Behind a servo motor's body, this part holds the rear bearing, the encoder and two cable sockets. From its joint face rearward, seen from behind, it meets a 60 mm square body with 10 mm corner notches, a 55.5 mm bore, a 1 mm O-ring, four M3 screws reaching in 6.5 mm on a 61.5 mm circle at 32° and every 90°, and a 2 mm dowel at 148°; a 30 x 9 mm bearing slides from 0.5 to 9.5 mm before a 1.5 mm wave washer of 24.7 mm bore, an 8 mm shaft runs on through to the 35 mm encoder, a 13 x 4.6 mm connector passes at radius 21.2 mm and 47.5°, and encoder and earth screws sit at 14.5 mm, radius 22 mm, at 0°, 180° and 270°. The 25 mm sockets stand 30 mm above the axis, 15.5 mm either side, centred at 19.5 mm, with M2.5 screws on a 20 mm square and 14 mm lead bushes, the cover seats at 39.85 mm with M2.5 screws on 51.8 x 31.2 mm, the bearing brings 66 N, and 20,000 are needed yearly.

Everything here hangs on one box with a bearing wall across it, so I die-cast it in A380. One core forms the encoder room from the rear, with 1.5° of draft.

The outer socket screws sit 25.5 mm from the centre, beyond the body's notches at 20 mm. The upper corners therefore fill out into ears that carry the bases. Ribs under the roof take the inner screws.

The bearing seat is 30.01 mm, so the ring can slide, and 11 mm deep: 0.5 mm of clearance, the 9 mm bearing and the 1.5 mm washer. The ledge behind opens to 23 mm, inside the washer's 24.7 mm bore, so the washer is supported.

Three 6 mm posts are milled to 14.5 mm for encoder and earth. The connector's window leaves at least 0.4 mm all round.

The joint face, spigot and seat are turned; cover face and socket seat are milled. These faces and the posts stay unpainted, to carry the earth.

CAD program (CadQuery, mm):

```python
"""Rear housing: z runs rearward from its joint face, y is up.

REAR_AT, LENGTH, REAR_BEARING_AT, REAR_BEARING_END and SOCKET_AT count from the motor's mounting face, 77 ahead of the joint face.
"""

import math
import cadquery as cq

FRAME = 60
HALF = FRAME / 2
LOBE = 20  # half width of the four lobes between the corner reliefs
LOBE_R, RELIEF_R = 2.5, 3
REAR_AT = 77
LENGTH = 122
TIE_CIRCLE = 61.5
TIE_ANGLE = 32
DOWEL_OUT = 3.5
DOWEL_HOLE = 2.1
STOCK = 0.4  # left on cast and extruded faces that are machined
LEAD_IN, CAST_BLEND = 0.3, 0.5
PITCH = {2.5: 0.45, 3: 0.5, 5: 0.8}
DRILL_POINT = 118
REAR_SPIGOT = 55.5
SPIGOT_LENGTH, SPIGOT_WALL, SPIGOT_PLAY = 4, 2.6, 0.04
GROOVE_DEPTH = 0.8
GROOVE_WIDTH = 1.5
GROOVE_LAND = 1.1
REAR_BEARING = (10, 30, 9, 16.4)  # 6200
REAR_BEARING_AT = 77.5
REAR_BEARING_END = REAR_BEARING_AT + REAR_BEARING[2]
WAVE_HIGH = 1.5
HEADER, HEADER_RADIUS, HEADER_ANGLE = (13, 4.6, 12), 21.2, 47.5  # the phase header, the motor's connector, reaches through the bearing wall
COVER_T, GASKET_T = 4, 1.15
REAR_LENGTH = LENGTH - REAR_AT - COVER_T - GASKET_T
EAR_FOOT, EAR_TOP, EAR_R, EAR_SLOPE = 18.5, 28.7, 2, 7  # the die parts where the ears' slope ends
REAR_DRAFT, NOSE_DRAFT, ROOM_DRAFT = 0.8, 1.2, 1.5
ROOM_HALF, ROOM_TOP, ROOM_EAR, ROOM_R = 26.4, 26.8, 22.2, 1.8
SCREW_RIB, SCREW_RIB_AT, COVER_BOSS_AT, TIE_BOSS_END = 5.2, 21.6, 11.8, 11.5
REAR_WALL, REAR_HUB, REAR_HUB_END, SHAFT_PASSAGE, WAVE_LEDGE = 3, 35.6, 14, 12, 23
POST_RADIUS, POST_ANGLES, POST_D, POST_END = 22, (0, 180, 270), 6, 14.5  # two for the encoder, one for earth
WINDOW_PLAY = 0.6  # round the phase header
CABLE_HOLE, CABLE_HOLE_DEPTH = 14, 6  # the plugs and the earth terminal pass through its bush
TIE_DEPTH, POST_DEPTH, SOCKET_DEPTH, COVER_DEPTH = 7.5, 7.7, 6.2, 6  # tapped depths
REAR_SEAT = REAR_BEARING[1] + 0.01  # H7: the outer ring slides
REAR_SEAT_END = REAR_BEARING_END + WAVE_HIGH - REAR_AT
COVER_SCREWS = (51.8, 31.2)
SOCKET_SPAN, SOCKET_AT = 31, 96.5
SOCKET_SCREWS = 20


def slope(degrees):
    return math.tan(math.radians(degrees))


def polar(radius, degrees):
    return radius * math.cos(math.radians(degrees)), radius * math.sin(math.radians(degrees))


def grid(x, y):
    return [(i * x / 2, j * y / 2) for i, j in ((1, 1), (-1, 1), (-1, -1), (1, -1))]


TIE_HOLES = [polar(TIE_CIRCLE / 2, TIE_ANGLE + 90 * k) for k in range(4)]
DOWEL_AT = polar(TIE_CIRCLE / 2, 180 - TIE_ANGLE)
POSTS = [polar(POST_RADIUS, a) for a in POST_ANGLES]
COVER_HOLES = grid(*COVER_SCREWS)
SOCKETS = [(side * SOCKET_SPAN / 2, SOCKET_AT - REAR_AT) for side in (1, -1)]  # power, signal: x and z on the rear housing
SOCKET_HOLES = [(x + i, z + j) for x, z in SOCKETS for i, j in grid(SOCKET_SCREWS, SOCKET_SCREWS)]


def revolved(points):
    """A solid of revolution about z, from (radius, z) corners."""
    return cq.Workplane("XZ").polyline(points).close().revolve(360, (0, 0, 0), (0, 1, 0))


def outline(corners, z=0):
    """A flat face at z from (x, y, corner radius) corners, counter-clockwise."""
    flat = cq.Face.makeFromWires(cq.Wire.makePolygon([cq.Vector(x, y, z) for x, y, _ in corners], close=True))
    for x, y, radius in corners:
        if radius:
            corner = min(flat.Vertices(), key=lambda v: math.dist(v.toTuple(), (x, y, z)))
            flat = flat.fillet2D(radius, [corner])
    return flat


def drafted(flat, height, taper):
    """A solid from a flat face to another one at this height from it, narrower by the taper."""
    start = flat.outerWire()
    end = start.offset2D(-abs(height) * slope(taper), "intersection")[0]
    return cq.Workplane(obj=cq.Solid.makeLoft([start, end.moved(cq.Location((0, 0, height)))]))


def both_sides(right):
    """The corners of a right half, bottom to top, and their mirror image."""
    return [*right, *[(-x, y, r) for x, y, r in reversed(right)]]


def lower_lobes(half):
    lobe = half - (HALF - LOBE)
    return [(lobe, -half, LOBE_R), (lobe, -lobe, RELIEF_R), (half, -lobe, LOBE_R)]


def cross_corners(top=HALF):
    return both_sides([*lower_lobes(HALF), (HALF, LOBE, LOBE_R), (LOBE, LOBE, RELIEF_R), (LOBE, top, LOBE_R)])


def drill_depth(d, depth):
    """Depth of the tap drill's full diameter under a thread."""
    return depth + 2 * PITCH[d]


def tapped_hole(d, depth):
    """A blind thread from z = 0 down, with its tap drill's point."""
    core, drilled = (d - PITCH[d]) / 2, drill_depth(d, depth)
    return revolved([(0, 0), (d / 2, 0), (d / 2, -depth), (core, -depth), (core, -drilled), (0, -drilled - core / slope(DRILL_POINT / 2))])


def dowel_hole():
    """The blind hole for the dowel, from z = 0 down, with a lead-in."""
    r, depth = DOWEL_HOLE / 2, DOWEL_OUT + 0.5
    return revolved([(0, 0), (r + LEAD_IN, 0), (r, -LEAD_IN), (r, -depth), (0, -depth - r / slope(DRILL_POINT / 2))])


def spigot_profile(bore, face, way):
    """(radius, z) along a spigot that stands on z = face, from its tip to its root."""
    r, tip = (bore - SPIGOT_PLAY) / 2, face + way * SPIGOT_LENGTH
    near, far, floor = tip - way * GROOVE_LAND, tip - way * (GROOVE_LAND + GROOVE_WIDTH), bore / 2 - GROOVE_DEPTH
    return [(r - LEAD_IN, tip), (r, tip - way * LEAD_IN), (r, near), (floor, near), (floor, far), (r, far), (r, face)]


def rim(body, radius, z):
    """The round edge at this radius and z."""
    return body.edges("%CIRCLE").filter(lambda e: abs(e.radius() - radius) < 0.01 and abs(e.Center().z - z) < 0.01)


def seams(body, *parts):
    """The edges of a body where its parts meet: those that none of the parts had."""
    old = cq.Compound.makeCompound([edge for part in parts for edge in part.edges().vals()])
    return body.edges().filter(lambda e: old.distance(cq.Vertex.makeVertex(*e.positionAt(0.5).toTuple())) > 0.001)


def placed(tool, places):
    """Copies of a tool at these places."""
    return tool.newObject([tool.val().moved(place) for place in places])


def flip(x, y):
    """A place on the joint face whose z points forward."""
    return cq.Location((x, y, 0), (0, 1, 0), 180)


def on_top(x, z, y=HALF):
    """A place on top of the body whose z points up."""
    return cq.Location((x, y, z), (1, 0, 0), -90)


def room_corners():
    """The mouth of the encoder room: bosses for the cover screws at the sides, ribs for the inner socket screws on top."""
    lobe, rib = ROOM_HALF - (HALF - LOBE), (SOCKET_SPAN - SOCKET_SCREWS) / 2
    right = [(lobe, -ROOM_HALF), (lobe, -LOBE - 1), (ROOM_EAR, -COVER_BOSS_AT - 3), (ROOM_EAR, -COVER_BOSS_AT), (ROOM_HALF, -COVER_BOSS_AT),
             (ROOM_HALF, COVER_BOSS_AT), (ROOM_EAR, COVER_BOSS_AT), (ROOM_EAR, ROOM_TOP), (rib + SCREW_RIB / 2, ROOM_TOP),
             (rib + SCREW_RIB / 2, SCREW_RIB_AT), (rib - SCREW_RIB / 2, SCREW_RIB_AT), (rib - SCREW_RIB / 2, ROOM_TOP)]
    return both_sides([(x, y, ROOM_R) for x, y in right])


def header_opening(play, z):
    """A flat face at z that clears the phase header all round, with the header's centre on the axis."""
    return outline([(x, y, 0.6 + play) for x, y in grid(HEADER[1] + 2 * play, HEADER[0] + 2 * play)], z)


def hub_face():
    """The hub with an arm to each post."""
    hub = cq.Sketch().circle(REAR_HUB / 2)
    for angle in POST_ANGLES:
        hub = hub.push([polar(HALF / 2, angle)]).rect(HALF, POST_D + 0.4, angle=angle)
    inner = cq.selectors.BoxSelector((-REAR_HUB / 2, -REAR_HUB / 2, -1), (REAR_HUB / 2, REAR_HUB / 2, 1))
    return hub.reset().clean().vertices(inner).fillet(1.5).reset().faces().val()


def rear_room():
    """What the die's core forms: the encoder room, the pockets round the hub and the window for the phase header."""
    room = drafted(outline(room_corners(), REAR_LENGTH + STOCK), -(REAR_LENGTH + STOCK - REAR_WALL), ROOM_DRAFT)
    room = room.faces("<Z").edges().fillet(0.6)

    hub = drafted(hub_face(), REAR_WALL - REAR_HUB_END, -2).translate((0, 0, REAR_HUB_END))
    room = seams(room.cut(hub), room, hub).fillet(CAST_BLEND)

    boss = cq.Workplane(obj=cq.Solid.makeCone(POST_D / 2 + 0.4, POST_D / 2, TIE_BOSS_END - REAR_WALL))
    bosses = placed(boss, [cq.Location((x, y, REAR_WALL)) for x, y in TIE_HOLES[1::2]])
    room = seams(room.cut(bosses), room, bosses).fillet(CAST_BLEND)

    # the wall follows the ears' sloping fronts
    for side in (-1, 1):
        wedge = (
            cq.Workplane("YZ", origin=(side * (LOBE - REAR_WALL), 0, 0))
            .polyline([(LOBE - 0.5, REAR_WALL), (HALF, REAR_WALL), (HALF, REAR_WALL + EAR_SLOPE)])
            .close()
            .extrude(side * (HALF - LOBE))
        )
        room = room.cut(wedge)

    post = cq.Workplane(obj=cq.Solid.makeCone(POST_D / 2 + 0.1, POST_D / 2, POST_END + STOCK - REAR_HUB_END))
    room = room.cut(placed(post, [cq.Location((x, y, REAR_HUB_END)) for x, y in POSTS]))

    window = (
        drafted(header_opening(WINDOW_PLAY, REAR_WALL + 0.6), -REAR_WALL - 1.6, 3)
        .translate((HEADER_RADIUS, 0, 0))
        .rotate((0, 0, 0), (0, 0, 1), HEADER_ANGLE)
    )
    return room.union(window)


def rear_core():
    """The cored bearing pocket and shaft passage."""
    mouth, ledge, floor, passage = REAR_SEAT / 2 - 0.25, REAR_SEAT_END - STOCK, REAR_SEAT_END + 0.5, SHAFT_PASSAGE / 2
    core = revolved([(0, 0), (mouth, 0), (mouth - 0.45, ledge), (WAVE_LEDGE / 2, ledge), (WAVE_LEDGE / 2 - 0.3, floor),
                     (passage + 0.25, floor), (passage, REAR_HUB_END), (0, REAR_HUB_END)])
    return rim(core, mouth - 0.45, ledge).add(rim(core, WAVE_LEDGE / 2 - 0.3, floor)).fillet(CAST_BLEND)


REAR_CAST_TOP = HALF + 0.7  # the socket seat before it is milled


def rear_casting():
    eared = outline(both_sides([*lower_lobes(HALF), (HALF, EAR_FOOT, 0), (EAR_TOP, REAR_CAST_TOP, EAR_R)]), EAR_SLOPE)
    spigot, inside = REAR_SPIGOT / 2 + STOCK, REAR_SPIGOT / 2 - SPIGOT_WALL

    # the housing's upper corner reliefs run out in the ears' sloping fronts
    front = cq.Plane(origin=(0, LOBE, 0), xDir=(1, 0, 0), normal=(0, -EAR_SLOPE, REAR_CAST_TOP - LOBE))
    rear = drafted(eared, -EAR_SLOPE - STOCK, NOSE_DRAFT).cut(cq.Workplane(front).rect(4 * FRAME, 4 * FRAME).extrude(-FRAME))

    rear = rear.union(drafted(outline(cross_corners(REAR_CAST_TOP), EAR_SLOPE), -EAR_SLOPE - STOCK, NOSE_DRAFT))
    body = cq.Solid.extrudeLinear(eared, cq.Vector(0, 0, REAR_LENGTH + STOCK - EAR_SLOPE), REAR_DRAFT)
    rear = rear.union(cq.Workplane(obj=body))
    rear = rear.union(revolved([(0, -SPIGOT_LENGTH), (spigot - 0.1, -SPIGOT_LENGTH), (spigot + 0.1, 0), (0, 0)]))

    recess = revolved([(0, -SPIGOT_LENGTH), (inside, -SPIGOT_LENGTH), (inside - 0.35, 0), (0, 0)])
    recess = rim(recess, inside - 0.35, 0).fillet(0.8)
    return rear.cut(recess).cut(rear_room()).cut(rear_core())


REAR_SPIGOT_PROFILE = spigot_profile(REAR_SPIGOT, 0, -1)
REAR_SEAT_PROFILE = [(REAR_SEAT / 2 + LEAD_IN, 0), (REAR_SEAT / 2, LEAD_IN), (REAR_SEAT / 2, REAR_SEAT_END)]

rear = rear_casting()

# turned: joint face and spigot, bearing seat
rear = rear.cut(revolved([*REAR_SPIGOT_PROFILE, (FRAME, 0), (FRAME, -SPIGOT_LENGTH)]))
rear = rear.cut(revolved([*REAR_SEAT_PROFILE, (0, REAR_SEAT_END), (0, 0)]))

# milled: cover face, socket seat, posts
rear = rear.intersect(cq.Workplane("XY").box(2 * FRAME, 2 * FRAME, 2 * FRAME).translate((0, HALF - FRAME, REAR_LENGTH - FRAME)))
post_ends = cq.Workplane("XY", origin=(0, 0, POST_END))
rear = rear.cut(post_ends.pushPoints(POSTS).circle(POST_D / 2 + 0.2).extrude(1))

rear = rear.cut(placed(tapped_hole(3, TIE_DEPTH), [flip(x, y) for x, y in TIE_HOLES]))
rear = (
    rear.copyWorkplane(post_ends)
    .pushPoints(POSTS)
    .cboreHole(3 - PITCH[3], 3, POST_DEPTH, POST_END)  # M3, drilled through from the front
)
rear = rear.cut(placed(tapped_hole(2.5, COVER_DEPTH), [cq.Location((x, y, REAR_LENGTH)) for x, y in COVER_HOLES]))
rear = rear.cut(placed(tapped_hole(2.5, SOCKET_DEPTH), [on_top(x, z) for x, z in SOCKET_HOLES]))
rear = (
    rear.copyWorkplane(cq.Workplane("ZX", origin=(0, HALF, 0)))
    .pushPoints([(z, x) for x, z in SOCKETS])
    .cskHole(CABLE_HOLE, CABLE_HOLE + 2 * LEAD_IN, 90, CABLE_HOLE_DEPTH)
)
rear = rear.cut(placed(dowel_hole(), [flip(*DOWEL_AT)]))

result = rear
```
